Eight motor speed controllers sit in the drone's bay and need cooling and a shield over their transistors. One cover each makes 1,600 a year.

From the middle of the controller board, which is 40 × 17 mm:
- Six transistors fill 15.5 × 12.6 mm and stand 1.5 mm high. A soft thermal pad, 16 × 13 × 1 mm, lies on them and wants 0.2 mm of squeeze.
- M2 screws, heads 4 mm across, at 11.5 mm either way along the length.
- A processor begins 14.2 mm out at one end; solder pads lie beyond 15 mm at the other.
- The next board is 18 mm away, centre to centre, across the width.
- Screw tips come down to 12.9 mm above the board.

Air flows across the board's width. Currents run to 45 A in bursts.

Heat should cross as few joints as possible, so lid and cooling fins are one piece, milled from aluminium 6061-T6.

At 28 × 17 mm it ends 0.2 mm short of the processor and leaves 1 mm to the next cover. A pocket underneath, 17 × 14.6 mm, clears transistors and pad. Its depth of 2.3 mm is 1.5 + 1 − 0.2, so tightening the screws on solid ends gives exactly the wanted squeeze.

Five fins, 1.2 mm thick and 7.5 high, run across the width, in line with the air. The 3 mm gaps suit a cutter stout enough for that depth. Overall height is 11.5 mm, 1.4 mm below the screw tips. The outer fins end 9 mm from the middle, which leaves 0.5 mm to the screw heads, and these sit on the flat ends where a driver reaches them from above.

The model, in CadQuery:

```python
"""Controller cover."""

import cadquery as cq

CLEAR = {2: 2.4, 2.2: 2.4, 2.5: 2.8, 3: 3.3, 4: 4.3}  # clearance holes by thread
ESC_HOLE = 11.5
CHIP_H, THERMAL_PAD, PAD_SQUEEZE = 1.5, (16, 13, 1), 0.2
SINK_SIZE, SINK_ROOM = (28, 17, 4), (17, 14.6, CHIP_H + THERMAL_PAD[2] - PAD_SQUEEZE)
GROOVES, GROOVE_W, FIN_T, FIN_H = 4, 3, 1.2, 7.5  # the fins end below the screw tips that come down over them
GROOVE_PITCH = GROOVE_W + FIN_T


def both(*points):
    """Each point and its mirror image across the centre line."""
    return [(side * p[0], *p[1:]) for p in points for side in (1, -1)]


length, width, high = SINK_SIZE
room = cq.Workplane("XY").rect(*SINK_ROOM[:2]).extrude(SINK_ROOM[2]).edges("|Z").fillet(1.6)
cover = (
    cq.Workplane("XY")
    .rect(length, width)
    .extrude(high)
    .edges("|Z")
    .fillet(1.5)
    .cut(room)
    .faces(">Z")
    .workplane(origin=(0, 0, high))
    .rarray(GROOVE_PITCH, 1, GROOVES + 1, 1)
    .rect(FIN_T, width)
    .extrude(FIN_H)  # fins, in line with the air that passes from nose to tail
    .pushPoints(both((ESC_HOLE, 0)))
    .hole(CLEAR[2])
)

result = cover
```
